Turned by a plastic hand knob, this screw pushes a pressure plate up against the underside of a desk and so clamps a monitor arm. It runs in a fixed M8 nut with a 1.25 mm pitch. The knob's hub encloses its lowest 7.5 mm and passes on 2 N m. With the hub up against the nut, the plate's underside must stand at least 95 mm above the nut's lower face. The plate is 2.5 mm thick with a 5.3 mm hole; it has to stay on the screw yet stand still while the screw turns, and nothing may rise more than 4 mm above its floor, where the desk begins. The thrust is 1,200 N. Yearly need: 50,000, for indoor use.

I head this screw cold from soft C10C steel, roll the M8 thread and zinc it. A hexagon 13 mm across flats and 5.3 mm high gives the moulded hub something to turn. The shank ends 107 mm from the head's face; less the 7.5 mm in the hub, that leaves 99.5 mm above it.

The thrust is no trouble for the thread: 1,200 N over 36.6 mm² is 33 MPa. At the top the screw steps down from 8 to 5 mm, and the plate rests on that shoulder at about 43 MPa. The 5 mm neck is 2.8 mm long, so a 2.5 mm plate keeps 0.3 mm of play and turns freely. The end is then peened to a head 8 mm across and 1.2 mm thick, which can't pass the 5.3 mm hole. It ends 1.5 mm above the plate's floor, well below the desk. Peening is why the steel must be soft.

The model, in CadQuery:

```python
"""Clamp screw."""

import math

import cadquery as cq

M8 = 8
M8_AF = 13
SCREW_HEAD = 5.3
SCREW_L = 107
TIP_D, TIP_L, TIP_HEAD_D, TIP_HEAD_H = 5, 2.8, 8, 1.2  # peened over the plate, which stays free to turn
peened = True

screw = cq.Workplane("XY").polygon(6, M8_AF / math.cos(math.pi / 6)).extrude(SCREW_HEAD)
screw = screw.union(cq.Workplane("XY").circle(M8 / 2).extrude(SCREW_L))
tip_l = TIP_L + (0 if peened else TIP_HEAD_H * (TIP_HEAD_D / TIP_D) ** 2)
screw = screw.union(cq.Workplane("XY", origin=(0, 0, SCREW_L)).circle(TIP_D / 2).extrude(tip_l))
if peened:
    screw = screw.union(
        cq.Workplane("XY", origin=(0, 0, SCREW_L + TIP_L)).circle(TIP_HEAD_D / 2).extrude(TIP_HEAD_H)
    )

result = screw
```
